Outside each end wall of a granulator, a split bearing block for the rotor needs a seat 100 mm below the rotor's axis; two are fitted per machine, 50 a year. From the wall's face and the rotor's axis, the block's foot covers 24 to 124 mm out and 172.5 mm to each side, with M20 bolts 74 mm out and 145 mm to each side, and 12 m6 dowels 109 mm out and 158 mm to each side. The foot is 35 mm thick, the load is about 10 kN downward at 74 mm from the wall, two 16 mm ribs stand beneath at 90 mm to each side, and the rotor's knives run with a gap of only 0.3 mm, so the seat must be flat and stiff.

A gap of 0.3 mm leaves little for bending. A plate 360 mm long and 25 mm thick, held along the wall, gives 10 000 × 74³ / (3 × 210 000 × 468 750) = 0.014 mm at the bolts, before the ribs help.

I cut it from 25.4 mm S235 plate, 135 x 360 mm, so the block's foot has a margin all round. Welding will warp it, so the top is ground to 25 mm afterwards, and only then are the holes made.

The M20 holes are tapped through. A 65 mm bolt, less the foot and a 5 mm spring washer, fills all 25 mm of thread. The bolts lie outside the ribs, so their ends stay free. The dowel holes wait until the block is bolted down and aligned. They are then reamed through foot and shelf together to 11.97 mm, which holds the dowels by a press fit, so that they stay in the shelf. The foot's own holes are afterwards opened to 12 F7, so that the block lifts off the dowels.

CAD program (CadQuery, mm):

```python
"""Shelf. x runs outward from the wall's face, y is 0 under the rotor's axis, and z = 0 is the underside, 125 mm below that axis.
OUTER and BEARING_X are measured from the machine's middle."""

import cadquery as cq

OUTER = 422
BEARING_X = 496
BEARING_BOLT = 145
DOWEL_HOLE = 11.97
DOWEL_AT = (158, 35)
SHELF_W = 135
SHELF_L = 360
SHELF_T = 25

SHELF_HOLES = [(BEARING_X - OUTER + x, s * u, d) for u, x, d in ((BEARING_BOLT, 0, 20), (*DOWEL_AT, DOWEL_HOLE)) for s in (-1, 1)]

result = cq.Workplane("XY").box(SHELF_W, SHELF_L, SHELF_T, centered=(False, True, False))
for x, y, d in SHELF_HOLES:
    result = result.cut(cq.Workplane("XY").center(x, y).circle(d / 2).extrude(SHELF_T))
```
